Service staff should see at once where to put their thumbs. In this range of servers such places are green. I need a marker that also gives some grip.

Two go on the sliding steel cover, one near each side. Each thumb pushes there with up to 25 N along the surface. The bay roof passes only 0.3 mm above the cover whenever the blade slides in or out, and the marker must not touch it.

Two more go on a steel card carrier inside, each beside a finger notch of 10 mm radius, with 1.6 mm free above. The marker should show which way the notch lies. All four places are flat and offer at least 20 x 25 mm. Air inside reaches 60 °C, and plastics there must be flame-retardant. Four per blade: 40,000 a year.

With 0.3 mm under the roof, only a film will pass. I choose green, flame-retardant polycarbonate, 0.2 mm thick in all, 0.15 mm of film and 0.05 mm of adhesive, which leaves 0.1 mm. It is self-adhesive and cut from the sheet with a steel-rule die, so one tool serves all four places.

The outline is a D, 15.5 x 18 mm, about the size of a thumb tip. Its straight side can lie along an edge or a notch, which gives the marker a direction that a round spot would lack. The curved side is half an ellipse. The two corners are rounded to 1.5 mm, since sharp corners of a film lift first under a sliding thumb.

The area is 4.5 x 18 + π/2 x 11 x 9 = 236 mm². A push of 25 N shears the adhesive at 25 / 236 = 0.11 MPa, a light load when it lasts only a second or two.

The model, in CadQuery:

```python
"""Thumb pad."""

import cadquery as cq

PAD = (15.5, 18)
PAD_T = 0.2

pad = (
    cq.Workplane("XY")
    .moveTo(0, -PAD[1] / 2)
    .lineTo(4.5, -PAD[1] / 2)
    .ellipseArc(PAD[0] - 4.5, PAD[1] / 2, 270, 360)
    .ellipseArc(PAD[0] - 4.5, PAD[1] / 2, 0, 90)
    .lineTo(0, PAD[1] / 2)
    .close()
    .extrude(PAD_T)
    .edges("|Z and <X")
    .fillet(1.5)
)

result = pad
```
